Two of these, one each side, squeeze the top yoke of a transformer core, hold the coils down and serve for lifting the 66 kg core and coils.

Datum: y = 0 on the yoke's face, outward negative; x = 0 at mid-length; z = 0 at the top of the coil blocks.

- Yoke: x ±154, z −8 to 52.
- Two M8 bolts pass beside the yoke to the opposite clamp at x ±158, z 30, each pulling 3.1 kN.
- Twelve coil blocks, six under each clamp, end at z 0 and reach from y −4 to −38.
- M8 tie rods rise at x ±186, y −26, each pulling 0.94 kN down.
- Lifting hooks need about 20 mm holes, reached from above, clear of the yoke's ends.
- Free space: to y −65, x ±250, z 140.

The parts are dipped in varnish and baked with the core. 1,000 a year.

An angle has a web to press on the yoke and a flange to hold the blocks. It is 4 mm S235 steel, laser-cut, folded and painted.

The flange is 45 mm wide and covers the blocks with 7 mm to spare. The tie rods set the gauge. A rod's 940 N acts 22 mm from the web; spread over about 52 mm of flange, it gives 940 × 22 / (52 × 4²/6) ≈ 150 MPa. That is safe in this steel, but the rods must not be tightened much further.

The web is 76 mm high and stands 24 mm above the yoke. This leaves 15 mm of metal over each 22 mm lifting hole, which sits at x ±186, z 50, beyond the yoke's ends. The clamp is 430 mm long, 29 mm past the rods' centres. Bolt and rod holes are 9 mm.

The part in FreeCAD (millimetres):

```python
"""Upper clamp."""

import FreeCAD as App
import Part
from FreeCAD import Vector
import math

FRAME_T = 4
M8_HOLE = 9
STACK = 76
LOWER_H = 60
UPPER_L = 430
UPPER_H = 76
CLAMP_FLANGE = 45
CLAMP_BOLT_X = 158
TIE_X = 186
TIE_Y = 64
LIFT_D, LIFT_Z = 22, 50  # lifting holes, reached with the cover off
SIDES = (-1, 1)


def paired(*points):
    """Each point and its mirror image."""
    return [(s * u, v) for u, v in points for s in SIDES]


def folded(t, start, corner, end):
    """Section of sheet with one square bend, by the corners of its outer face."""
    u = (start - corner).normalize()
    v = (end - corner).normalize()
    centre = corner + (u + v) * (2 * t)
    middle = (u + v) * (1 / math.sqrt(2))

    outer_u, outer_v = centre - v * (2 * t), centre - u * (2 * t)
    inner_u, inner_v = centre - v * t, centre - u * t
    return Part.Face(Part.Wire([
        Part.LineSegment(start, outer_u).toShape(),
        Part.Arc(outer_u, centre - middle * (2 * t), outer_v).toShape(),
        Part.LineSegment(outer_v, end).toShape(),
        Part.LineSegment(end, end + u * t).toShape(),
        Part.LineSegment(end + u * t, inner_v).toShape(),
        Part.Arc(inner_v, centre - middle * t, inner_u).toShape(),
        Part.LineSegment(inner_u, start + v * t).toShape(),
        Part.LineSegment(start + v * t, start).toShape(),
    ]))


x0 = -UPPER_L / 2
section = folded(
    FRAME_T,
    Vector(x0, -CLAMP_FLANGE, 0),
    Vector(x0, 0, 0),
    Vector(x0, 0, UPPER_H),
)
clamp = section.extrude(Vector(UPPER_L, 0, 0))

holes = []
for x, y in paired((TIE_X, STACK / 2 - TIE_Y)):
    holes.append(Part.makeCylinder(M8_HOLE / 2, FRAME_T, Vector(x, y, 0)))
for x, z in paired((CLAMP_BOLT_X, LOWER_H / 2)):
    holes.append(Part.makeCylinder(M8_HOLE / 2, FRAME_T, Vector(x, 0, z), Vector(0, -1, 0)))
for x, z in paired((TIE_X, LIFT_Z)):
    holes.append(Part.makeCylinder(LIFT_D / 2, FRAME_T, Vector(x, 0, z), Vector(0, -1, 0)))

result = clamp.cut(holes)
Part.show(result)
```
